Four of these posts hold the top plate of a small quadcopter 22 mm above its centre plate. An M3 screw enters each end on the axis and reaches 6 mm in. A moulded side panel snaps onto the outside at 10, 14.5 and 19 mm above the foot, so the post must be round and plain there; its clips can be made for any diameter up to 6 mm. The load along the axis is at most 15 N, from the battery on the top plate, with steady vibration from the rotors. We need 8,000 a year.

With 15 N on it, the post is sized by its threads and not by strength. I turn it from 6061 bar, which is light and taps well.

A diameter of 5 mm leaves 1 mm of metal outside the M3 thread and gives the panel's clips a round seat. The length is 22 mm, straight from the gap between the plates.

Each end has 7 mm of full thread, 1 mm more than the screw uses, in a hole drilled 9.5 mm deep so that the tap has room to run out. With their drill points the two holes reach 10.25 mm each, which leaves 1.5 mm of solid metal between them. A through hole would hold the screws as well, since their ends stay 10 mm apart, but at 2.5 mm across it would be nearly nine diameters deep; each blind one is drilled less than four. Both ends are broken 0.3 mm, so that no burr lifts the post off its plate.

A post smooth from end to end would spin while its screws are driven, and pliers would score the seat of the clips. So the lowest 4 mm has a fine straight knurl to hold it by, which stays well below the first clip at 10 mm. Its 26 grooves are 0.2 mm deep and leave 0.8 mm of metal outside the thread; its crests stay within the 5 mm diameter.

CAD program (CadQuery, mm):

```python
"""Standoff."""

import math
import cadquery as cq

HEADROOM = 22
STANDOFF_D = 5
STANDOFF_THREAD = 7
STANDOFF_DRILL = 9.5
STANDOFF_BREAK = 0.3
STANDOFF_KNURL = 4  # height of the knurl at the foot
KNURL_GROOVES = 26
KNURL_DEPTH = 0.2


def drill_point(d):
    return d / 2 / math.tan(math.radians(59))


def tapped_hole(d, pitch, thread, drilled):
    """A blind tapped hole that enters at z = 0 and runs to -z."""
    core = d - pitch
    return (
        cq.Workplane("XZ")
        .polyline([(0, 0), (d / 2, 0), (d / 2, -thread), (core / 2, -thread), (core / 2, -drilled), (0, -drilled - drill_point(core))])
        .close()
        .revolve(360, (0, 0, 0), (0, 1, 0))
    )


length = HEADROOM

post = cq.Workplane("XY").circle(STANDOFF_D / 2).extrude(length).edges("%CIRCLE").chamfer(STANDOFF_BREAK)

# a straight knurl, to hold the post while its screws are driven
root, past = STANDOFF_D / 2 - KNURL_DEPTH, KNURL_DEPTH + 0.05
groove = (
    cq.Workplane("XY")
    .polyline([(root, 0), (root + past, -past), (root + past, past)])
    .close()
    .extrude(STANDOFF_KNURL)
    .val()
)
grooves = (
    cq.Workplane("XY")
    .polarArray(0, 180 / KNURL_GROOVES, 360, KNURL_GROOVES)
    .eachpoint(lambda loc: groove.moved(loc))
)
post = post.cut(grooves)

hole = tapped_hole(3, 0.5, STANDOFF_THREAD, STANDOFF_DRILL)
post = post.cut(hole.translate((0, 0, length))).cut(hole.rotate((0, 0, 0), (1, 0, 0), 180))

result = post
```
